This is the surface that an armpit rests on: the cover of a crutch saddle, stretched over an open frame.

Datum: the saddle's rocking axis, z up, x along the saddle.

- Frame's rim: its outer face is an arch with a 22 mm crown radius, 46 mm up at mid-length, swept on a 550 mm radius into two upturned horns. The sweep leans 45° toward the chest (+y). At mid-length the rim reaches down to z = −27 on its short lobe (−y) and to z = −84 on its long one (+y). The rim is 4.4 mm thick, and 7.2 mm of its underside is free for a hold before a rib begins.
- Eight upright 5 mm pegs, four on each horn, at x = ±104, pitched 8.5 mm about y = 7.
- The frame's yoke lies below the middle, its top 12.5 mm up; the user should not feel it. On the −y side its tab hangs down past the rim's edge. The tab is about 37 mm wide there, with its outer face at y = −36, and leaves no room for a hold under the rim.
- Load: 350 N at each step for a million steps, 670 N at worst.
- Air must pass through. Sweat, rain and washing must not harm it.
- No edge may chafe the ribs or the arm.
- It can be fitted without screws.

Yearly need: 30,000.

A hammock has to be soft across and strong along. A firm TPU does both in one injection moulding, and holds no sweat.

The skin is 2 mm thick on the rim and thickens gradually up its sides to 5.5 mm at the crown, where the strands carry most. That still leaves 30 mm above the yoke. Whether 670 N stays within it needs a test. At the horns the thick strands step down to 2 mm where they meet the rim, so a test must also show that they last a million steps there.

Staggered rows of slots at 20 mm pitch let air through and soften the skin. They have 1.6 mm corner radii against tearing, and follow the saddle's curve, so the strands between them run from horn to horn. There the skin buttons over the eight pegs with 5.1 mm holes, which take the pull. The mesh's edge cuts some slots short. Sharp corners there could start a tear, so these too are rounded to 1.6 mm, and slots that are too small for it are left out.

Round most of the edge, a hem hooks under the rim with a 1.8 mm lip that reaches 4.5 mm inward. The warm part is stretched over it, and the same give lets the hem strip off the mould's core. The outer edge is rounded to 2.5 mm for the skin's sake. Sharp edges round the slots would chafe too, on the face that the armpit rubs. So the bars that form the slots stand on the mould's outer parts, and a 0.5 mm radius at their feet rounds these edges. The model leaves this radius out, so the drawing for the mould maker must call for it.

The part in FreeCAD (millimetres):

```python
"""Membrane. A slotted skin, buttoned on the horns' pegs, with a hem that hooks round the frame's rim; stock is the mould maker's allowance on its flanks."""

import FreeCAD as App
import Part
from FreeCAD import Vector
from math import cos, radians, sin, tan

RIDGE, CROWN_R, CROWN_TURN, FLANK_R, FLANK_TURN = 48, 24, 58, 125, 24
SWEEP_R, SWEEP_TURN, HORN_R = 550, 10, 50
SWEEP_LEAN = 45  # the ends curve toward the chest as far as they curve up
SAG_R = SWEEP_R / cos(radians(SWEEP_LEAN))
END_X, END_LEAN = 100, 14  # the saddle's end at the pivot's height
SPLIT_Y = 6  # where the two lobes meet


def end_at(z):
    return END_X + z * tan(radians(END_LEAN)), z


NEAR_LOBE = [(end_at(-18), 62), ((0, -33), 330)]  # corners and their radii
FAR_LOBE = [(end_at(-2), 400), ((61, -78), 48), ((0, -89), 190)]
FAR_RIM = [(end_at(RIDGE), 60), ((86, -6), 40), ((82, -36.5), 40), *FAR_LOBE[1:]]  # the long lobe's rim widens inward toward its two ends, where the mesh's pull bends it most
SKIN = 2
RIM = 6.4
LIP = 8.2
HEM_IN = 2
LIP_IN = 6.5
FIELD_IN = 13.5
HEM_R = 2.5
MESH_DROP, MESH_Z, MESH_GAP = 3.5, -13, 0.2  # above this height the mesh thickens toward its crown, and abuts the rim
PEG_D, PEG_X, PEG_Y, PEGS, PEG_PITCH = 5, 104, 7, 4, 8.5  # pegs on each horn, over which the membrane is buttoned
RIM_LIFT = 4  # the rim is deeper along the short lobe, where it bends most
SLOT_COUNT, SLOT_PITCH, SLOT_BAR, SLOT_R, SLOT_END = 11, 20, 2.3, 1.6, 94
CROWN_ROWS = [(-9.5, 4), (0, 4), (9.5, 4)]  # middle and width, seen from above
NEAR_ROWS = [(12, 4.5), (19.5, 5), (28, 6), (37.5, 7), (48, 8), (60, 10)]  # middle below the ridge, and height
FAR_ROWS = [(11.5, 3.5), (17.5, 4.5), (25.5, 6), (34.5, 7)]  # likewise, on the long lobe
TAB_Z = -46
TAB_Y = -36
TAB_HALF = 18


def merged(shape):
    """The shape with its split faces and edges joined, curved ones too."""
    merger = Part.ShapeUpgrade.UnifySameDomain(shape.copy(), True, True, True)
    merger.allowInternalEdges(False)
    merger.build()
    return merger.shape()


def ray(length, turn):
    """A vector in the arch's plane, turned from upright."""
    return Vector(0, length * sin(radians(turn)), length * cos(radians(turn)))


def across(point):
    """The point's twin on the arch's other side."""
    return Vector(point.x, -point.y, point.z)


def face_of(curves):
    return Part.Face(Part.Wire([curve.toShape() for curve in curves]))


def vault(depth):
    """All that lies more than depth under the saddle's face: an arch, swept in a shallow curve that ends in two horns."""
    lean = radians(SWEEP_LEAN)
    axis_start = Vector(0, SWEEP_R * sin(lean), RIDGE + SWEEP_R * cos(lean))
    axis = Vector(0, -cos(lean), sin(lean))

    turn = CROWN_TURN + FLANK_TURN
    crown = Vector(0, 0, RIDGE - CROWN_R) + ray(CROWN_R - depth, CROWN_TURN)
    flank_centre = crown - ray(FLANK_R - depth, CROWN_TURN)
    flank_middle = flank_centre + ray(FLANK_R - depth, CROWN_TURN + FLANK_TURN / 2)
    flank = flank_centre + ray(FLANK_R - depth, turn)
    skirt = flank + ray(140, turn + 90)
    arch = face_of([
        Part.LineSegment(across(skirt), across(flank)),
        Part.Arc(across(flank), across(flank_middle), across(crown)),
        Part.Arc(across(crown), Vector(0, 0, RIDGE - depth), crown),
        Part.Arc(crown, flank_middle, flank),
        Part.LineSegment(flank, skirt),
        Part.LineSegment(skirt, across(skirt)),
    ])
    body = arch.rotated(axis_start, axis, -SWEEP_TURN).revolve(axis_start, axis, 2 * SWEEP_TURN)
    turned = App.Placement(Vector(0, 0, 0), App.Rotation(axis, SWEEP_TURN), axis_start)
    horn_start = turned.multVec(Vector(0, 0, RIDGE + HORN_R))
    horn_axis = turned.Rotation.multVec(Vector(0, -1, 0))
    end = arch.rotated(axis_start, axis, SWEEP_TURN).revolve(horn_start, horn_axis, 50)
    return merged(body.multiFuse([end, end.mirror(Vector(0, 0, 0), Vector(1, 0, 0))]))


def outline(origin, far, inset, rim=False):
    """One lobe seen from the side, or the line that its rim's inner edge and rib follow, drawn from the origin given."""
    half = [(end_at(100), 0), *((FAR_RIM if rim else FAR_LOBE) if far else NEAR_LOBE)]
    corners = half + [((-x, z), r) for (x, z), r in half[-2::-1]]
    corners = [(origin + Vector(x, 0, z), r) for (x, z), r in corners]
    curves = []
    last = corners[0][0]
    for (before, _), (corner, r), (after, _) in zip(corners, corners[1:], corners[2:]):
        back = (before - corner).normalize()
        on = (after - corner).normalize()
        half_angle = back.getAngle(on) / 2
        reach = r / tan(half_angle)
        start, end = corner + back * reach, corner + on * reach
        middle = corner + (back + on).normalize() * (r / sin(half_angle) - r)
        curves += [Part.LineSegment(last, start), Part.Arc(start, middle, end)]
        last = end
    curves += [Part.LineSegment(last, corners[-1][0]), Part.LineSegment(corners[-1][0], corners[0][0])]
    lobe = face_of(curves)
    return lobe.makeOffset2D(-inset) if inset else lobe


def lobes(inset, lift=0):
    """Both outlines, each drawn out to its own side; for the rim's inside, the short one is lifted and the long one narrowed."""
    near = outline(Vector(0, SPLIT_Y, lift), False, inset).extrude(Vector(0, -90, 0))
    far = outline(Vector(0, SPLIT_Y, 0), True, inset, rim=lift > 0).extrude(Vector(0, 90, 0))
    return merged(near.fuse(far))


def layer(outer, inner, inset, lift=0):
    return merged(vault(outer).common(lobes(inset, lift))).cut(vault(inner))


def slots(plane, rows, field, stagger, depth, stock=0):
    """Staggered rows of slots on arcs about a centre that lies SAG_R from the ridge, as seen square to the plane.

    The field clips their cores, which then grow by the corner radius, so that the corners of a slot cut short are round too.
    """
    pattern = []
    way = plane.Rotation.multVec(Vector(0, 0, 1)) * depth
    length = SLOT_PITCH - SLOT_BAR - 2 * SLOT_R
    for k, (below, height) in enumerate(rows):
        count, step = SLOT_COUNT - (k + stagger) % 2, SLOT_PITCH / radians(SAG_R + below)
        width = height - 2 * SLOT_R
        row = []
        for i in range(count):
            angle = -90 + step * (i - (count - 1) / 2)
            core = Part.makePlane(width, length, Vector(SAG_R + below - width / 2, -length / 2, 0))
            core.Placement = plane * App.Placement(Vector(0, 0, 0), App.Rotation(Vector(0, 0, 1), angle)) * core.Placement
            row.append(core)
        pattern += [
            core.makeOffset2D(SLOT_R - stock).extrude(way)
            for core in Part.makeCompound(row).common(field).Faces
            if core.Area > 0.8
        ]
    return pattern


def mesh_backing():
    """What the skin gains on its underside, within the rim."""
    return merged(
        vault(SKIN / 2)
        .common(lobes(FIELD_IN + MESH_GAP, RIM_LIFT))
        .cut(vault(SKIN).translated(Vector(0, 0, -MESH_DROP)))
        .common(Part.makeBox(300, 300, 300, Vector(-150, -150, MESH_Z)))
    )


def pegs(play=0):
    """Upright rods through both horns."""
    return [
        Part.makeCylinder(
            (PEG_D + play) / 2,
            RIDGE / 2,
            Vector(x, PEG_Y + PEG_PITCH * (i - (PEGS - 1) / 2), RIDGE - RIDGE / 4),
        )
        for x in (-PEG_X, PEG_X)
        for i in range(PEGS)
    ]


stock = 0

side = App.Placement(Vector(0, SPLIT_Y, RIDGE + SAG_R), App.Rotation(Vector(1, 0, 0), 90))
top = App.Placement(Vector(0, SAG_R, RIDGE - 12), App.Rotation())
# both are drawn for the slots' cores
field = outline(Vector(0, 90, 0), False, FIELD_IN + SLOT_R).extrude(Vector(0, -180, 0))
strip = Part.makeBox(2 * (SLOT_END - SLOT_R), 60, 200, Vector(SLOT_R - SLOT_END, -30, -100))

# the hem's edges are the only ones that are neither straight nor circular
membrane = merged(vault(-stock).common(lobes(0)))
hem = [edge for edge in membrane.Edges if not isinstance(edge.Curve, (Part.Line, Part.Circle))]
membrane = membrane.makeFillet(HEM_R, hem)
under_skin = vault(SKIN + 1)
membrane = merged(
    membrane.cut(vault(LIP))
    .cut(layer(SKIN, RIM, HEM_IN))
    .cut(merged(vault(RIM - 1).common(lobes(LIP_IN))))
    .fuse(mesh_backing())
)
membrane = membrane.cut([peg.cut(under_skin) for peg in pegs(0.1)])
# room for the yoke's tab
membrane = membrane.cut(
    Part.makeBox(2 * TAB_HALF + 3, 10, 26, Vector(-TAB_HALF - 1.5, TAB_Y - 0.3, TAB_Z))
)
membrane = merged(
    # the slots' edges on the face are sharp here; a 0.5 mm radius at the feet of the mould's bars rounds them
    membrane.cut(slots(side, NEAR_ROWS, field, 0, 60, stock))
    .cut(slots(side, FAR_ROWS, field, 1, -60, stock))
    .cut(slots(top, CROWN_ROWS, strip, 1, 30))
)

result = membrane
Part.show(result)
```
